A permanent warning has to sit on the painted steel end of an indoor electrical enclosure and stay readable for the life of the unit, near parts that run warm. It is held by two 3 mm rivets, 80 mm apart on a level line, with heads 5.2 mm across.

Take that line as the datum. A rating label above begins 22.5 mm over it, and a small test label below begins 47 mm under it. Two open holes, 3.2 mm wide, lie on the line 49 mm either side of the middle; leave them uncovered. People brush past, so no sharp corners. Quantity: 600 a year.

The plate carries no load, so legibility and room set its size. Between the two labels there are 69.5 mm of height, but only 22.5 mm of it lies above the rivets. A plate of 89 x 51 mm therefore hangs low: its holes are 5 mm above its middle, which puts the top edge 20.5 mm over the rivet line, 2 mm short of the rating label. Its ends stop 44.5 mm from the middle and leave the open holes clear by 2.9 mm.

Aluminium 5052, 0.8 mm thick, doesn't rust at its cut edges or round the rivets, and it stands warmth that could lift an adhesive label. It is laser-cut, since 600 a year don't pay for a die, then tumbled, painted white and printed. The corners have a 1 mm radius. The 3.2 mm holes give the rivets 0.2 mm of play, and each rivet head lies wholly on the plate.

The part in OpenSCAD (millimetres):

```openscad
// Warning plate. The origin is the middle of the plate and +Y is up, so the rivet line is at y = 5.

$fn = 96;

WARNING_PLATE = [89, 51, 1];
PLATE_T = 0.8;
WARNING_DROP = 5;
RIVET_HOLE = 3.2;
RIVET_SPAN = 80;

eps = 0.01;

// A round-cornered blank with holes of one size.
module flat(length, width, corner, t, holes = [], d = 0) {
    difference() {
        linear_extrude(t)
            offset(r = corner)
                square([length - 2 * corner, width - 2 * corner], center = true);
        for (p = holes)
            translate([p[0], p[1], -eps])
                cylinder(d = d, h = t + 2 * eps);
    }
}

flat(WARNING_PLATE[0], WARNING_PLATE[1], WARNING_PLATE[2], PLATE_T,
     [for (side = [1, -1]) [side * RIVET_SPAN / 2, WARNING_DROP]], RIVET_HOLE);
```
